- Carries a robot's battery and closes the opening in its floor. Users swap the pack from below, on the ground, and shouldn't lose any screws.
- Datum: centre of the opening, on the floor's underside; x forward, y left, in mm.
- Opening: 134 along x, 153 along y. M4 nuts in the floor at x ±79, y ±60; button-head screws, 7.6 across the head.
- Battery: 80 along x, 140 along y, 38 high, 0.88 kg, on 3 mm of foam, with 3 mm foam at both y ends. Two straps, 20 wide and 1.5 thick, run round it along x at y ±42, with a double layer on top.
- Once lowered, everything must slide out along x under a cover's edge 51 above the ground.
- A collision throws the pack along x with about 50 N.
- 500 a year.

Height decides this piece. Battery, foam and three layers of strap take 45.5 mm of the 51 mm, so the hatch is a single 2 mm sheet of 5052, and the whole stack is 47.5 mm. It is laser-cut, bent and powder coated.

The plate is 186 x 168 mm and overlaps the opening except at the two end stops. Its four screw holes are keyholes: 4.5 mm slots that open into 8.5 mm circles, 6.5 mm behind. The user slackens the screws, slides the hatch forward and lowers it. The screws stay in the floor.

Two end stops, 70 mm wide and 20 mm high, are bent up at the y ends. Their outer faces are 150 mm apart, so they pass the opening with 1.5 mm each side, and there is room inside for the foam.

Along x the straps do the holding. They pass through 21 x 4 mm slots close against the battery's sides, so a 50 N jolt can hardly shift it. The sheet is tumbled before coating, because a sharp slot would cut them.

The model, in build123d:

```python
"""Battery hatch. Its underside is z = 0; the floor's underside, the brief's datum, lies on its top at z = 2."""

from build123d import *

M4_CLEAR = 4.5
RELIEF = 2
TAB_ROOT = 1
FLOOR_T, FLOOR_R = 2, 2
HATCH = (186, 168)
HATCH_SCREW = (79, 60)
HATCH_R = 5
KEYHOLE_D, KEYHOLE_SLIDE = 8.5, 6.5  # the hatch hangs on its slackened screws until it is slid forward
END_STOP_W, END_STOP_H = 70, 20  # bent up at both ends of the battery
BATTERY = (80, 140, 38)  # with hatch and straps it is 47.5 high, and passes under the belly
PAD_T = 3
STRAP_W, STRAP_T, STRAP_Y = 20, 1.5, 42
STRAP_SLOT = (STRAP_W + 1, 4)
STRAP_X = (BATTERY[0] + STRAP_T) / 2
END_STOP_Y = BATTERY[1] / 2 + PAD_T + FLOOR_T


def four(x, y):
    """A point and its mirror images in both axes."""
    return [(sx * x, sy * y) for sx in (1, -1) for sy in (1, -1)]


def flange_section(t, r, height, root=0.0):
    """A square bend with its leg. The outer mould line is the origin, the sheet comes from -X and the leg rises along Y."""
    with BuildSketch() as section:
        Polygon((-r - t - root, 0), (0, 0), (0, height), (-t, height), (-t, t), (-r - t - root, t), align=None)
        fillet(section.vertices().sort_by_distance((-t, t))[0], r)
        fillet(section.vertices().sort_by_distance((0, 0))[0], r + t)
    return section.sketch


def flange(at, outward, rising, t, r, height):
    """The section of a flange, set on its mould line; it reaches a little way into the flat."""
    return Plane(at, x_dir=outward, z_dir=Vector(outward).cross(Vector(rising))) * flange_section(t, r, height, RELIEF)


def hatch_web():
    """The hatch's flat, up to the bends of its end stops."""
    root = END_STOP_Y - FLOOR_T - FLOOR_R - TAB_ROOT
    with BuildSketch() as web:
        RectangleRounded(*HATCH, HATCH_R)
        with GridLocations(0, HATCH[1], 1, 2):
            Rectangle(END_STOP_W + 2 * RELIEF, HATCH[1] - 2 * root, mode=Mode.SUBTRACT)
        with Locations([(x - KEYHOLE_SLIDE / 2, y) for x, y in four(*HATCH_SCREW)]):
            SlotCenterToCenter(KEYHOLE_SLIDE, M4_CLEAR, mode=Mode.SUBTRACT)
            with Locations((-KEYHOLE_SLIDE / 2, 0)):
                Circle(KEYHOLE_D / 2, mode=Mode.SUBTRACT)
        with Locations(four(STRAP_X, STRAP_Y)):
            SlotOverall(*STRAP_SLOT, rotation=90, mode=Mode.SUBTRACT)
    return web.sketch


with BuildPart() as hatch:
    extrude(hatch_web(), amount=FLOOR_T)
    for side in (1, -1):
        extrude(flange((0, side * END_STOP_Y, 0), (0, side, 0), (0, 0, 1), FLOOR_T, FLOOR_R, END_STOP_H), amount=END_STOP_W / 2, both=True)

result = hatch.part
```
